A small worm runs between two bronze rings inside an aluminium housing. This part closes the housing, backs the outer ring and sets the worm's end play. Measured from the housing's end face, inward:
- The housing has an internal thread M8.5 x 0.5, 3.7 mm deep.
- The ring's back, 7.98 mm in diameter, lies at 3.2 mm, give or take the tolerances of four parts.
- End play wanted: 0.02 mm, set by hand at assembly and then kept.
- Thrust 156 N while running, and up to 490 N when the finger is knocked.
- The housing is 9.8 mm wide here and swings between cheeks 12.6 mm apart.
- Six per prosthetic hand, 1,200 a year.

An end play of 0.02 mm can't come from a shoulder when four tolerances add up, so the thread does the setting. With a pitch of 0.5 mm, the cap is screwed up to the worm and eased by 15 degrees: 0.5 x 15 / 360 = 0.02 mm.

For that the head must never touch the housing. The cap is 3.4 mm long under its head, which leaves the head about 0.2 mm clear. A relief 7.7 mm in diameter and 1.1 mm long ends the thread before the head.

A head that never seats can't clamp the thread either, and the cap would creep round as the worm turns to and fro. So medium thread locker goes on the thread, sparingly and near the head, to keep it off the ring. The play is set before it cures, and a screwdriver can still undo the cap.

At least 1.9 mm of full thread carries the thrust: 490 N on about 24 mm² is 20 MPa, easy for 7075. The cap is turned from bar and hard anodised. Its head is 9.2 mm across, a little narrower than the housing, and 1.1 mm high, with a slot 1.2 mm wide for a screwdriver. It has no bore, so it also keeps the grease in.

The part in OpenSCAD (millimetres):

```openscad
// Worm cap. z = 0 is the underside of its head, about 0.2 mm outside the housing's end face; z points into the housing.

$fn = 96;

cap_thread = 8.5;
cap_l = 3.4;
cap_head_d = 9.2;
cap_head_h = 1.1;
cap_relief = [7.7, 1.1];  // diameter, length
cap_slot = [1.2, 0.7];    // width, depth

eps = 0.01;

// Corners (diameter, z)
cap = [
    [cap_thread - 0.8, cap_l],
    [cap_thread, cap_l - 0.4],
    [cap_thread, cap_relief[1]],
    [cap_relief[0], cap_relief[1]],
    [cap_relief[0], 0],
    [cap_head_d, 0],
    [cap_head_d, 0.5 - cap_head_h],
    [cap_head_d - 1, -cap_head_h]
];

// Revolves corners (diameter, z) about z.
module turned(steps) {
    rotate_extrude()
        polygon([for (c = steps) [c[0] / 2, c[1]]]);
}

difference() {
    turned(concat([[0, cap_l]], cap, [[0, -cap_head_h]]));

    // Screwdriver slot
    translate([-cap_head_d / 2 - 1, -cap_slot[0] / 2, -cap_head_h - eps])
        cube([cap_head_d + 2, cap_slot[0], cap_slot[1] + eps]);
}
```
